Steel core of a small servo's output: it guides the output gear from below and turns the position sensor.

Heights are from the top of the idling gear that it rests on, positive upward.
- Above 0: the plastic output gear is moulded round it, with a hub 3.6 mm across. The arm's screw comes down to 2.4.
- 0 to -2.8: the idling gear, bore 1.23 mm, turns on it. At 6 V the gear reaches 920 rpm, or 810 relative to the shaft.
- -2.8 to -4.65: plain plastic bearing, bore 1.23 mm.
- -5.0 to -8.2: the sensor's hub, with a sprung D bore, 1.2 mm round and 0.9 over the flat. It must be turned, but never pushed or pulled.
- Thrust from the arm goes down into the idling gear.
- At stall, bending where it leaves the output gear is up to 70 N mm.
- 200,000 a year.

Bending sets the material. On a 1.2 mm shank, 70 / 0.17 gives about 410 MPa, too much for soft stainless, so the shaft is 420 stainless, hardened. At this volume it is cold headed from wire, then hardened and ground, the shank for the 0.03 mm running fits and the flat for the sensor.

The head is 2 mm across and 2.2 mm long, which stops 0.2 mm short of the arm's screw. It is knurled to hold in the plastic, and its upper edge is rounded by 0.25 mm. Its underside is the thrust face on the idling gear.

The shank is 7 mm long. Its flat, 0.9 mm across, covers the last 2.3 mm, so it begins just below the plain bearing and leaves that bearing a full round. About 2 mm of it engages the sensor. It can slide there, so no thrust reaches the sensor. A 0.15 mm chamfer helps the tip through three bores.

The part in CadQuery (millimetres):

```python
"""Output shaft. Origin under the head, which is moulded into the output gear and stands on the idling gear. The head's knurl is not drawn.

The shank bears the idling gear and runs in the plain bearing; below that, its flat slides in the sensor's hub and only turns it."""

import cadquery as cq

BLEND_R = 0.25
LEAD_IN = 0.15
SHAFT_D, SHAFT_FLAT, SHAFT_L, SHAFT_FLAT_L, SHAFT_HEAD_D, SHAFT_HEAD_L = 1.2, 0.9, 7, 2.3, 2, 2.2

head = cq.Workplane("XY").circle(SHAFT_HEAD_D / 2).extrude(SHAFT_HEAD_L).faces(">Z").edges().fillet(BLEND_R)
shank = cq.Workplane("XY").circle(SHAFT_D / 2).extrude(-SHAFT_L).faces("<Z").edges().chamfer(LEAD_IN)
flat = cq.Workplane("XY", origin=(SHAFT_FLAT, 0, -SHAFT_L)).box(
    SHAFT_D, SHAFT_D, SHAFT_FLAT_L, centered=(True, True, False)
)
shaft = head.union(shank).cut(flat)

result = shaft
```
